Mains-side parts of a power converter sit very close to its earthed steel tray. Something must keep the two apart.

- The tray is 120.1 mm wide inside, with walls on both long sides and inside bends of R1. Heights count from its floor, y from the case's rear face.
- Solder ends at up to 400 V hang 1.6 mm above the floor. Heat sinks, one of them live, stand 1.55 mm from the walls and reach 37 mm up.
- The board covers y 2.5 to 338; only a tongue 18 mm wide, for the signal lamps, runs on to y 374. Fans start at y 342. The lid's own insulation lies 39.1 mm up.
- Standoffs of 4.2 mm diameter rise at (x, y) = (-7, 7.5), (54.5, 7.5), (-54, 102), (-4, 98.5), (45, 187), (-54, 222), (54, 333), (-54, 333), x from the centre.
- Threaded collars, 4 mm in diameter, stand 1.1 mm out of both walls at (y, height) = (8, 12), (45, 30), (225, 30).
- Air inside is warm; the material must not spread fire.
- Needed: 30,000 a year.

With 1.6 mm of air under 400 V parts, distance alone won't insulate, so a solid sheet has to lie between. Flame-retardant polycarbonate film, 0.5 mm thick, takes little of that gap. It is cut with a steel-rule die and folded warm along two lines.

One U-shaped piece covers floor and both walls, so there is no seam at the corners where a live edge could see steel. The sides rise to 39 mm, 0.1 mm short of the lid's insulation. The film runs from y 3 to 338, under nearly the whole board, and ends before the fans.

Fourteen holes of 4.6 mm pass the eight standoffs and six wall collars with play all round. They also locate the film, so it needs no glue. The folds' outside radius of 1.5 mm clears the tray's R1 bends.

CAD program (FreeCAD, mm):

```python
"""Bottom liner. z = 0 is the tray's underside, 1 mm below the floor from which the brief counts heights."""

import FreeCAD as App
import Part
from FreeCAD import Vector

W = 124
COVER_T, BASE_T, BEND_R = 0.8, 1, 1
COVER_FIT = 0.15  # a side, between skirt and wall
BASE_X = W / 2 - COVER_T - COVER_FIT
WALL_X = BASE_X - BASE_T
SIDE_SCREWS = [(8, 13), (45, 31), (225, 31)]  # y, z; from the cover into the base
FILM_T = 0.5
FILM_Y = (3, 338)
FILM_H = 40
PLAY = 0.2
POSTS = [(-7, 7.5), (54.5, 7.5),
         (-54, 102), (-4, 98.5), (45, 187), (-54, 222), (54, 333), (-54, 333)]
POST_D = 4.2


def block(x, z, r):
    """A block as long as the film, from z up to its top, its lower long edges rounded."""
    box = Part.makeBox(2 * x, FILM_Y[1] - FILM_Y[0], FILM_H - z, Vector(-x, FILM_Y[0], z))
    edges = [e for e in box.Edges if e.Length > 2 * x + 1 and e.CenterOfMass.z < z + 0.001]
    return box.makeFillet(r, edges)


liner = block(WALL_X, BASE_T, BEND_R + FILM_T).cut(
    block(WALL_X - FILM_T, BASE_T + FILM_T, BEND_R)
)

post_holes = [
    Part.makeCylinder(POST_D / 2 + PLAY, FILM_T, Vector(x, y, BASE_T))
    for x, y in POSTS
]
# through both walls
side_holes = [
    Part.makeCylinder(POST_D / 2 + PLAY, 2 * WALL_X, Vector(-WALL_X, y, z), Vector(1, 0, 0))
    for y, z in SIDE_SCREWS
]

result = liner.cut(post_holes + side_holes).removeSplitter()
Part.show(result)
```
